Design the body of a laboratory centrifuge rotor that carries 24 tubes at 15,060 rpm, with the samples at 19,000 x g or more. Each tube weighs 3.75 g, is 10.8 mm across and 38.8 mm long below a 13 mm rim, and has a round end.

Heights are from the downward shoulder, 35 mm across, of a steel hub. Below it the hub has a 26.05 mm pilot, and a nut 36 mm across clamps from 13 mm below. The hub's foot, 42 mm across, squeezes a flat rubber ring, 47 x 37 x 1.5 mm, to 1.2 mm above shoulder level. A lid 133.4 mm across has its edge at +28.9 mm. Its seal's bead, at 64 mm radius, needs a flat face at +30 mm, and its inner wall, 62 mm in radius, reaches down to +26.5 mm.

Room is 195 mm across and 26 mm below the shoulder. A burst tube may spill 2 mL. Autoclaved; 6,000 a year.

Twenty-four 13 mm rims need a circle of at least 49.8 mm radius. I use 55.5 mm and tilt the bores 45 degrees, which brings the samples to 83.7 mm and 21,200 x g.

A free ring of 88 mm radius already carries 54 MPa at speed, and bores and fit add to it, so I choose 7075-T6. A forging saves most of the 4 kg disc that bar would need. It is turned, and the bores are drilled and reamed to 11 mm. Each has a flat seat for the rim and a 118 degree point that the tube's end touches.

The skirt runs parallel to the bores, with 2 mm of wall inside and 1.5 mm outside. The 26 mm centre bore is shrunk onto the pilot, and a recess 46.6 mm across and 1.5 mm deep takes the rubber ring.

The lid's seal lands on a ridge 2 mm wide. A gutter below it, out to 65.5 mm, keeps a 2 mL spill further out than the ridge's inner face. Six shallow ticks mark every fourth place for balanced loading.

CAD program (FreeCAD, mm):

```python
"""Rotor body. z is from the skirt's underside, up; the hub's shoulder, from which the brief measures, lies at z = 20."""

import math

import FreeCAD as App
import Part
from FreeCAD import Vector

SKIRT_R, NOSE_R = 88, 9
RIM_R, RIM_Z, RIM_WALL, RIM_BLEND = 68.5, 52.5, 1.5, 5
RIDGE_R, RIDGE_W, RIDGE_Z, RIDGE_H, RIDGE_ROUND = 63, 2, 50, 2.7, 0.3  # its flat top presses the lid seal
MOAT_Z, MOAT_ROUND = 47.5, 0.9  # round-bottomed groove for the lid's edge, between ridge and rim
GUTTER_R = 65.5  # holds spilled liquid further out than the seal
SEAT_R = (50.3, 62.3)  # the cone on which the tubes' rims lie
FLOOR_Z, FLOOR_R, FLOOR_BLEND, UNDERCUT_Z = 21.5, 52.8, 2.5, 26.5
UNDER_Z, UNDER_BLEND, UNDER_WALL = 17, 5, 2  # hollow underside, and the wall that it leaves on the tube bores
BALANCE_R, BALANCE_BLEND = 75.5, 3  # a bead inside the nose gives the metal that is taken off in balancing
PLACES, FIRST_PLACE, BORE_ANGLE, MOUTH_R, MOUTH_Z = 24, -37.5, 45, 55.5, 35.3
BORE_D, BORE_DEPTH, BORE_LEAD = 11, 36.4, 0.3  # standard hole for 1.5 and 2 mL tubes
DRILL_POINT = 118  # the 2 mL tube's end stands in the drill's point while its rim is seated; the jig takes no ball tool for a round bottom
SPOT_D, SPOT_DEPTH, SPOT_BLEND = 13, 0.1, 2.5  # flat seat, on which the tube's rim bears all round
TICKS, TICK_R, TICK_W, TICK_DEPTH = 6, (32.5, 40), 1, 0.15  # mark every fourth place, for balanced loading
RED_D = 46.6
RED_T = 1.5
LAND_Z = FLOOR_Z - RED_T
PILOT_D = 26
BOSS_D = 38
BOSS_Z = 7
BOSS_BEVEL = 0.6

ORIGIN, Z_AXIS = Vector(0, 0, 0), Vector(0, 0, 1)


def turned(outline):
    """Revolves an outline about z. Its corners are (r, z), or (r, z, radius) where they are rounded."""
    points = [Vector(corner[0], 0, corner[1]) for corner in outline]
    corners = []  # the points of each corner: one if sharp, three on the arc if rounded
    for i, corner in enumerate(outline):
        p = points[i]
        if len(corner) == 2:
            corners.append([p])
            continue
        radius = corner[2]
        back = (points[i - 1] - p).normalize()
        ahead = (points[(i + 1) % len(points)] - p).normalize()
        half = back.getAngle(ahead) / 2
        setback = radius / math.tan(half)
        middle = (back + ahead).normalize() * (radius / math.sin(half) - radius)
        corners.append([p + back * setback, p + middle, p + ahead * setback])

    edges = []
    for i, corner in enumerate(corners):
        if len(corner) == 3:
            edges.append(Part.Arc(*corner).toShape())
        start, end = corner[-1], corners[(i + 1) % len(corners)][0]
        if start.distanceToPoint(end) > 1e-6:
            edges.append(Part.LineSegment(start, end).toShape())
    return Part.Face(Part.Wire(edges)).revolve(ORIGIN, Z_AXIS, 360)


def point(d):
    """Height of a drill's point."""
    return d / 2 / math.tan(math.radians(DRILL_POINT / 2))


def seat_z(r):
    return MOUTH_Z + (r - MOUTH_R) * math.tan(math.radians(BORE_ANGLE))


OUTER_CONE, INNER_CONE = SKIRT_R + NOSE_R * math.sqrt(2), MOUTH_R + MOUTH_Z - (BORE_D / 2 + UNDER_WALL) * math.sqrt(2)
BODY_BOSS = [(PILOT_D / 2, BOSS_Z + BOSS_BEVEL), (PILOT_D / 2 + BOSS_BEVEL, BOSS_Z), (BOSS_D / 2 - BOSS_BEVEL, BOSS_Z), (BOSS_D / 2, BOSS_Z + BOSS_BEVEL), (BOSS_D / 2, UNDER_Z, UNDER_BLEND)]
BODY_UNDERSIDE = [(INNER_CONE - UNDER_Z, UNDER_Z, UNDER_BLEND), (BALANCE_R, INNER_CONE - BALANCE_R, BALANCE_BLEND), (BALANCE_R, 0, BALANCE_BLEND)]
BODY_NOSE = [(OUTER_CONE, 0, NOSE_R)]
BODY_RIM = [(RIM_R, OUTER_CONE - RIM_R, RIM_BLEND), (RIM_R, RIM_Z, 0.5), (RIM_R - RIM_WALL, RIM_Z, 0.5)]
BODY_MOAT = [(RIM_R - RIM_WALL, MOAT_Z, MOAT_ROUND), (RIDGE_R + RIDGE_W, MOAT_Z, MOAT_ROUND), (RIDGE_R + RIDGE_W, RIDGE_Z, RIDGE_ROUND)]
BODY_RIDGE = [(RIDGE_R, RIDGE_Z, RIDGE_ROUND)]
BODY_GUTTER = [(RIDGE_R, RIDGE_Z - RIDGE_H), (GUTTER_R, RIDGE_Z - RIDGE_H - GUTTER_R + RIDGE_R, 1), (GUTTER_R, seat_z(SEAT_R[1]), 1)]
BODY_SEAT = [(r, seat_z(r), 1) for r in reversed(SEAT_R)]
BODY_UNDERCUT = [(FLOOR_R, UNDERCUT_Z, FLOOR_BLEND), (FLOOR_R, FLOOR_Z, FLOOR_BLEND)]
BODY_CENTRE = [(RED_D / 2, FLOOR_Z), (RED_D / 2, LAND_Z, 0.4), (PILOT_D / 2 + BOSS_BEVEL, LAND_Z), (PILOT_D / 2, LAND_Z - BOSS_BEVEL)]
BORE_SEAT = App.Placement(Vector(MOUTH_R, 0, MOUTH_Z), App.Rotation(Vector(0, 1, 0), -BORE_ANGLE)) * App.Placement(Vector(0, 0, -SPOT_DEPTH), App.Rotation())
BORES = [App.Placement(ORIGIN, App.Rotation(Z_AXIS, FIRST_PLACE - k * 360 / PLACES)) * BORE_SEAT for k in range(PLACES)]

mouth = [(0, SPOT_BLEND + 0.1), (SPOT_D / 2 + SPOT_BLEND, SPOT_BLEND + 0.1), (SPOT_D / 2 + SPOT_BLEND, 0, SPOT_BLEND), (BORE_D / 2 + BORE_LEAD, 0), (BORE_D / 2, -BORE_LEAD)]
bore = turned([*mouth, (BORE_D / 2, -BORE_DEPTH), (0, -BORE_DEPTH - point(BORE_D))])

body = turned(BODY_BOSS + BODY_UNDERSIDE + BODY_NOSE + BODY_RIM + BODY_MOAT + BODY_RIDGE + BODY_GUTTER + BODY_SEAT + BODY_UNDERCUT + BODY_CENTRE)
# The seam of the turned faces runs into a bore's mouth, so that it splits no face between two mouths
body = body.rotated(ORIGIN, Z_AXIS, FIRST_PLACE + 1.5)
body = body.cut([bore.transformed(place.toMatrix()) for place in BORES])

r1, r2, w = TICK_R[0], TICK_R[1], TICK_W / 2
slot = Part.Wire([
    Part.LineSegment(Vector(r1, -w, FLOOR_Z), Vector(r2, -w, FLOOR_Z)).toShape(),
    Part.Arc(Vector(r2, -w, FLOOR_Z), Vector(r2 + w, 0, FLOOR_Z), Vector(r2, w, FLOOR_Z)).toShape(),
    Part.LineSegment(Vector(r2, w, FLOOR_Z), Vector(r1, w, FLOOR_Z)).toShape(),
    Part.Arc(Vector(r1, w, FLOOR_Z), Vector(r1 - w, 0, FLOOR_Z), Vector(r1, -w, FLOOR_Z)).toShape(),
])
tick = Part.Face(slot).extrude(Vector(0, 0, -TICK_DEPTH))
body = body.cut([tick.rotated(ORIGIN, Z_AXIS, FIRST_PLACE + k * 360 / TICKS) for k in range(TICKS)])

result = body
Part.show(result)
```
